This base plate of a bench robot, 300 a year, carries 38 kg of machine and 10 kg of work on M8 feet at x ±205, y −308/52 (mm from the centre-line and, rearward, from the columns' front faces). On top stand two column blocks (M5, x ±210.5, y 22/83), a cross wall at y −3.5 (M5, x ±45/±195; 4 mm dowels, x ±207), a bed post at y −280 (M5, x ±44/±175; dowels, x ±187), the shell (M4, x ±207, y −280/−157.5/−35), the nose (M4, x ±60/±170, y −336) and an earth screw (115, 35). Electronics within x ±196, y −258 to −42, and a motor within x ±29, y 35 to 97, must leave downwards past lids (M4, x ±60/±170, y −266/−24; x ±39, y 40/94); the shell leaves 437 x 450.5 mm.

Everything that must stand square meets here, so I make it one flat plate, 8 mm 6061-T6, laser-cut. Eight millimetres gives the M8 feet one diameter of thread and sinks the M5 heads, 2.9 mm deep, flush with the underside.

The electronics need a 397 x 230 mm hatch, which leaves side strips of 19.8 mm. These suffice because little load crosses them: the rear feet stand under the column blocks, and the front feet are 28 mm from the post's line. The motor leaves through a 64 mm wide notch, open to the rear edge.

Wall and post each have two dowels, 414 and 374 mm apart. Two round holes would demand the same pitch in both pieces within hundredths. So the left dowel gets a 4.02 mm hole and the right one a slot 7 mm long, which only sets the angle. These holes are reamed and the slots routed, since a laser edge is too coarse for that fit.

CAD program (build123d, mm):

```python
"""Chassis."""

import math
from collections import namedtuple
from build123d import *

STEEL = 1.5
PITCH = {3: 0.5, 4: 0.7, 5: 0.8, 6: 1, 8: 1.25}
CLEAR = {3: 3.4, 4: 4.5, 5: 5.5, 6: 6.6}
SUNK = {3: 6.72, 4: 8.96, 5: 11.2}  # heads of ISO 10642
POINT = math.tan(math.radians(31))  # a drill's point, as a share of its radius
SLIP = 0.02
DOWEL_SLOT = 7  # of two dowels far apart, the second stands in a slot this long and only points its piece
BASE_HALF = 220
BASE_FRONT = -347
BASE_REAR = 105
FOOT_H = 13
FOOT_X = 205
FOOT_YS = (-308, 52)
INSIDE = BASE_HALF - STEEL
CHASSIS_T = 8
DECK = FOOT_H + CHASSIS_T
CHASSIS_REAR = BASE_REAR - STEEL
BLOCK_T = 16
BLOCK_SCREW_Y = 22.5
BLOCK_X = INSIDE - BLOCK_T / 2
WALL_T = 10
WALL_Y, WALL_SCREW_XS, WALL_DOWEL_X = STEEL - WALL_T / 2, (-195, -45, 45, 195), 207
POST_Y = -280
POST_SCREW_XS = (-175, -44, 44, 175)
POST_DOWEL_X = 187
LUG_SCREW_X = 207
LUG_SCREW_YS = (-280, -157.5, -35)
MOTOR_WAY_HALF, MOTOR_WAY_Y, LID_RIM, LID_SCREW_YS = 32, 32, 14, (40, 94)  # the Y motor drops out through the chassis
NOSE_SCREW_Y = -336
NOSE_SCREW_XS = (-170, -60, 60, 170)
HATCH_HALF = 198.5
HATCH_Y = (-260, -30)
TRAY_RIM = (3, 12)
TRAY_SCREW_XS = (-170, -60, 60, 170)
EARTH_AT = (115, 35)
COLUMN_D = 105
UP = Vector(0, 0, 1)
BOTH = (-1, 1)
ADD, CUT = Mode.ADD, Mode.SUBTRACT
STANDING = (Align.CENTER, Align.CENTER, Align.MIN)


def disc(d, z0, z1, mode=ADD):
    with Locations((0, 0, min(z0, z1))):
        Cylinder(d / 2, abs(z1 - z0), align=STANDING, mode=mode)


def facing(points, way):
    return Locations(*[Plane(p, z_dir=way).location for p in points])


def grid(dx, dy, z, x=0, y=0):
    """The corners of a rectangle, from its half sides."""
    return [(x + i * dx, y + j * dy, z) for i in BOTH for j in BOTH]


Drilling = namedtuple("Drilling", "points way d depth blind counterbore countersink pitch")
DRILLINGS = []  # a record of each set of holes; the solid doesn't need it


def holes(points, way, d, depth, blind=False, counterbore=None, countersink=None, pitch=None):
    """Drilled from the points along way; a blind hole ends in the drill's point."""
    DRILLINGS.append(Drilling([Vector(p) for p in points], way, d, depth, blind, counterbore, countersink, pitch))
    with facing(points, way):
        disc(d, 0, depth, CUT)
        if blind:
            with Locations((0, 0, depth)):
                Cone(d / 2, 0, d / 2 * POINT, align=STANDING, mode=CUT)
        if counterbore:
            disc(counterbore[0], 0, counterbore[1], CUT)
        if countersink:
            Cone(countersink / 2, d / 2, (countersink - d) / 2, align=STANDING, mode=CUT)


def tapped(points, way, m, depth, blind=False, pitch=None):
    pitch = pitch or PITCH[m]
    if blind:
        holes(points, way, m - pitch, depth + 3 * pitch, blind=True)
    holes(points, way, m, depth, pitch=pitch)


def outline(corners, radius=0):
    """A polygon; a corner may bring its own radius as a third number."""
    with BuildSketch() as sketch:
        points = [c[:2] for c in corners]
        area = sum(a[0] * b[1] - a[1] * b[0] for a, b in zip(points, points[1:] + points[:1]))
        Polygon(*(points if area > 0 else points[::-1]), align=None)
        for c in corners:
            if r := c[2] if len(c) > 2 else radius:
                fillet(sketch.vertices().sort_by_distance(c[:2])[0], r)
    return sketch.sketch


def rounded(x0, x1, y0, y1, radius=0):
    return outline([(x0, y0), (x1, y0), (x1, y1), (x0, y1)], radius)


def along_z(sketch, z0, z1, mode=ADD, on=Location()):
    extrude(on * Pos(0, 0, z0) * sketch, z1 - z0, dir=Plane(on).z_dir, mode=mode)


def slot(x, y, long, wide):
    with BuildSketch() as sketch:
        with Locations((x, y)):
            SlotOverall(max(long, wide), min(long, wide), rotation=0 if long > wide else 90)
    return sketch.sketch


FEET = [(s * FOOT_X, y, FOOT_H) for s in BOTH for y in FOOT_YS]
BLOCK_FOOT_SCREWS = grid(BLOCK_X, BLOCK_SCREW_Y + 8, FOOT_H, y=COLUMN_D / 2)
WALL_FOOT_SCREWS = [(x, y, FOOT_H) for y, xs in ((WALL_Y, WALL_SCREW_XS), (POST_Y, POST_SCREW_XS)) for x in xs]
LID_SCREWS = [(s * (MOTOR_WAY_HALF + LID_RIM / 2), y, FOOT_H) for s in BOTH for y in LID_SCREW_YS]
SHELL_SCREWS = [(s * LUG_SCREW_X, y, FOOT_H) for s in BOTH for y in LUG_SCREW_YS]
NOSE_SCREWS = [(x, NOSE_SCREW_Y, FOOT_H) for x in NOSE_SCREW_XS]
TRAY_SCREWS = [(x, y + s * TRAY_RIM[1] / 2, FOOT_H) for x in TRAY_SCREW_XS for s, y in zip(BOTH, HATCH_Y)]
CHASSIS_SLOTS = [(WALL_DOWEL_X, WALL_Y, FOOT_H), (POST_DOWEL_X, POST_Y, FOOT_H)]

with BuildPart() as chassis:
    along_z(rounded(0.2 - INSIDE, INSIDE - 0.2, BASE_FRONT + 1, CHASSIS_REAR, 2), FOOT_H, DECK)
    along_z(rounded(-HATCH_HALF, HATCH_HALF, *HATCH_Y, 4), FOOT_H, DECK, CUT)
    along_z(rounded(-MOTOR_WAY_HALF, MOTOR_WAY_HALF, MOTOR_WAY_Y, BASE_REAR + 4, 4), FOOT_H, DECK, CUT)
    holes([(-x, y, z) for x, y, z in CHASSIS_SLOTS], UP, 4 + SLIP, CHASSIS_T)  # the left dowels place the cross wall and the bed post
    holes(CHASSIS_SLOTS, UP, 3.4, CHASSIS_T)  # the right ones point them, in slots that start from a drilled hole
    for x, y, _ in CHASSIS_SLOTS:
        along_z(slot(x, y, DOWEL_SLOT, 4 + SLIP), FOOT_H, DECK, CUT)
    tapped(FEET, UP, 8, CHASSIS_T)
    holes(BLOCK_FOOT_SCREWS + WALL_FOOT_SCREWS, UP, CLEAR[5], CHASSIS_T, countersink=SUNK[5])
    holes(SHELL_SCREWS + NOSE_SCREWS, UP, CLEAR[4], CHASSIS_T, countersink=SUNK[4])
    tapped(TRAY_SCREWS + LID_SCREWS + [(*EARTH_AT, FOOT_H)], UP, 4, CHASSIS_T)

result = chassis.part
```
